This is the loose M6 x 1 (6H) nut that sits in a spring-steel cage behind a rack rail; 5 million are needed each year.

Measure from the cage's flat floor and its centre. Two end tabs on each side stand 11.9 mm apart inside and 2.45 mm high, covering 2.95 to 5.95 mm either side of the centre line. The two walls are 12.1 mm apart just above their bends and lean outward. The bends around the nut have a 0.55 mm inside radius. Shoulders close the top from about 5.3 mm up, with an 8.9 mm gap between them; they spring apart for assembly.

The nut must float at least 0.3 mm each way, stay under the shoulders, and not spin at 3 N m. The screw, with a 5 mm tip, pulls it against the shoulders with 2.5 kN, over the edges of a 9.5 mm square hole. It may go in either way up. Expect condensation at times.

The cage wants a square block that is loose but cannot turn. At 11.2 mm square the nut has 0.35 mm each way to the tabs and about 0.5 mm to the walls once it rides up off the bends. It laps the shoulders by more than 1 mm a side, and its flat face laps the 9.5 mm hole by 0.65 mm a side.

It is cold formed from C10C, pierced, tapped, tumbled and zinc plated. A die fills blunt corners more easily than sharp ones, so they are formed to 14 mm across. The nut still turns only about 5° before they meet the tabs.

It is 4 mm thick. At the thread's 5.35 mm pitch diameter the countersinks take about 0.6 mm at each end and leave 2.8 mm. At 2.5 kN the shear is about 2,500/(π × 5.35 × 2.8/2) = 106 MPa, which soft steel carries.

Both mouths are 6.6 mm, so either face can lead and the 5 mm tip enters up to 0.8 mm off line. Edges are rounded 0.2 mm by tumbling.

The part in OpenSCAD (millimetres):

```openscad
// Nut.

$fn = 96;

THREAD = 6;
NUT_AF = 11.2;      // across flats
NUT_AC = 14;        // across the blunt corners
NUT_H = 4;          // thickness
NUT_SINK = 6.6;     // at both ends of the thread
NUT_EDGE_R = 0.2;   // as far as tumbling rounds the edges

eps = 0.01;

// Side view of the nut, with rounded edges
module side(width) {
    translate([0, NUT_H / 2])
        offset(r = NUT_EDGE_R)
            offset(delta = -NUT_EDGE_R)
                square([width, NUT_H], center = true);
}

// Bar with two of the flats
module flats() {
    rotate([90, 0, 0])
        linear_extrude(height = NUT_AC + 2, center = true)
            side(NUT_AF);
}

// Disc that blunts the corners
module disc() {
    rotate_extrude()
        intersection() {
            side(NUT_AC);
            translate([0, -1])
                square([NUT_AC, NUT_H + 2]);
        }
}

// Thread hole, with a countersink at each mouth
module bore() {
    r = THREAD / 2;
    sink = (NUT_SINK - THREAD) / 2;

    rotate_extrude()
        polygon([
            [0, -eps],
            [r + sink + eps, -eps],
            [r, sink],
            [r, NUT_H - sink],
            [r + sink + eps, NUT_H + eps],
            [0, NUT_H + eps]
        ]);
}

module nut() {
    difference() {
        intersection() {
            flats();
            rotate([0, 0, 90]) flats();
            disc();
        }
        bore();
    }
}

nut();
```
